A stirring disc of glass-filled PPS is driven by a square shaft and comes off daily for washing. The plastic alone would wear at the square. Design the insert that is moulded into its centre.

Taking z back from the disc's front face:
- Shaft: square, 8.4 mm across flats, corners rounded to a 10 mm diameter, full from z 2.4 to a shoulder at z 8.8. An M8 thread continues to the front.
- Hand nut: 26 mm across, pulls against the insert at z 0 and must not squeeze the plastic.
- O-ring, 15 × 1.5, lies round the insert in a recess 1.15 deep in the disc's face.
- Plastic around the insert: a 27 mm boss that ends at z 8.5.

Peak torque is 7 N m in either direction. Food acids and dishwater reach the front. 3,000 a year.

The 7 N m presses on four short flats, each only 5.4 mm wide. With the pressure rising towards the corners it peaks near 7,000 × 3 / (4 × 2.7² × 6.4) = 112 MPa. Stainless steel takes that every day, and the acids too.

The insert is 8.8 mm long, from the disc's face to the shaft's shoulder, so the nut clamps steel on steel. Its outside is 15 mm, the O-ring's bore. The square hole is 8.5 mm, which slides on by hand.

Torque passes to the plastic through a hexagonal flange, 20 mm across flats and 3.2 mm thick. There the pressure peaks at about 45 MPa. The flange lies from z 3.2 to 6.4, with plastic before and behind it, so the insert cannot pull out. Its corners have 1.5 mm radii, to spare the plastic sharp notches.

A square hole and a hexagon are slow to machine but come free in a powder press. All faces lie along or across the pressing direction, so it is pressed and sintered. That leaves the steel porous, and salt and acid held in the pores would make it rust sooner than solid steel. So the powder must be 316L, and the pores are sealed with a food-grade resin once the disc is moulded.

The model, in CadQuery:

```python
"""Carrier hub. Moulded into the carrier. It takes the torque from the shaft's square, and the nut clamps it to the square's shoulder."""

import math
import cadquery as cq

SQUARE, SQUARE_Z, INSERT_D, INSERT_FLANGE, INSERT_Z = 8.4, 8.8, 15, 20, (3.2, 6.4)  # the shaft's square and the carrier's steel hub

insert_flange = (
    cq.Workplane("XY", origin=(0, 0, INSERT_Z[0]))
    .polygon(6, INSERT_FLANGE / math.cos(math.radians(30)))
    .extrude(INSERT_Z[1] - INSERT_Z[0])
    .edges("|Z")
    .fillet(1.5)
)

insert_bore = (
    cq.Workplane("XY")
    .rect(SQUARE + 0.1, SQUARE + 0.1)
    .extrude(SQUARE_Z)
    .edges("|Z")
    .fillet(1)
)

hub = (
    cq.Workplane("XY")
    .circle(INSERT_D / 2)
    .extrude(SQUARE_Z)
    .union(insert_flange)
    .cut(insert_bore)
)

result = hub
```
